A robot's cables pass up through the hollow middle of its first axis, beside a greased gear room. This part keeps grease and cables apart. Heights are from the turret's upper seat face.

- It is held in the turret's 104 H7 bore, which runs from 0 to 40 mm below the seat, and turns with the turret.
- A lip seal 100 × 120 × 10, in a gear that turns round the part at up to 750 rpm, runs on it 55 to 65 mm below.
- Below the seal, a rotating sleeve of 104 mm bore surrounds it down to 160 mm.
- It shields the cables to at least 195 mm below.
- A rubber boot clamps on a 108 mm diameter, 4 to 12 mm above the seat.
- Cable plugs need a clear way of 80 mm.
- It goes in from above, through the seal.
- 1,500 a year.

At 750 rpm the seal's lip rubs at π × 0.1 m × 12.5 /s = 3.9 m/s, so the track decides the material. C45 can be induction-hardened there and ground, and hollow bar leaves little to turn away.

The bore is 88 mm and the wall at the track 6 mm. The track is ground to 99.96 mm, which leaves 2 mm all round inside the rotating sleeve.

The press seat above it is 104.09 mm. Being the larger step, it lets the track pass through the turret's bore without touching. A collar of 108 mm, 12 mm high, stops the tube on the seat face and takes the boot's clamp.

The tube ends 202 mm below the seat, in a smooth cone of 20° from 94.5 mm, 7.5 mm long, which opens the seal's lip as the tube comes down. A 100 mm seal needs 15 to 30° to the axis, from 94.5 mm or less. A plain 1.5 mm chamfer would stand at 45° and start at 97 mm, too steep and too short: the lip could fold under and let grease onto the cables. Both ends of the bore are rounded, 5 mm at the top and 2 mm at the bottom, because the cables twist against them.

The part in OpenSCAD (millimetres):

```openscad
// Guide tube. z runs up, and the turret's upper seat face lies at z = 360.

$fn = 180;

LEAD_IN = 0.8;

GUIDE_TUBE = [88, 100];
TUBE_TOP = 372;
TUBE_BOTTOM = 158;
TUBE_COLLAR = 108;
TUBE_BORE = 104;  // keeps the grease off the harness
// both ground: the seal's track, and the press seat in the turret
TUBE_TRACK = GUIDE_TUBE[1] - 0.04;
TUBE_SEAT = TUBE_BORE + 0.09;
// the lead-in that opens the seal's lip: degrees to the axis, and the diameter at which it starts
LIP_CONE = 20;
LIP_FOOT = 94.5;
LIP_CONE_L = (TUBE_TRACK - LIP_FOOT) / 2 / tan(LIP_CONE);

BOTTOM_ROUND = 2;
TOP_ROUND = 5;
COLLAR_CHAMFER = 1;

// Points of an arc about a centre, from one angle to another
function arc(centre, r, from, to, steps = 24) =
    [for (i = [0 : steps])
        let (a = from + (to - from) * i / steps)
        centre + r * [cos(a), sin(a)]];

// (radius, station)
GUIDE_TUBE_PROFILE = concat(
    arc([GUIDE_TUBE[0] / 2 + BOTTOM_ROUND, TUBE_BOTTOM + BOTTOM_ROUND], BOTTOM_ROUND, 180, 270),
    [
        [LIP_FOOT / 2, TUBE_BOTTOM],
        [TUBE_TRACK / 2, TUBE_BOTTOM + LIP_CONE_L],
        [TUBE_TRACK / 2, 320],
        [TUBE_SEAT / 2 - LEAD_IN, 320],
        [TUBE_SEAT / 2, 320 + LEAD_IN],
        [TUBE_SEAT / 2, TUBE_TOP - 12],
        [TUBE_COLLAR / 2, TUBE_TOP - 12],
        [TUBE_COLLAR / 2, TUBE_TOP - COLLAR_CHAMFER],
        [TUBE_COLLAR / 2 - COLLAR_CHAMFER, TUBE_TOP]
    ],
    arc([GUIDE_TUBE[0] / 2 + TOP_ROUND, TUBE_TOP - TOP_ROUND], TOP_ROUND, 90, 180)
);

rotate_extrude()
    polygon(GUIDE_TUBE_PROFILE);
```
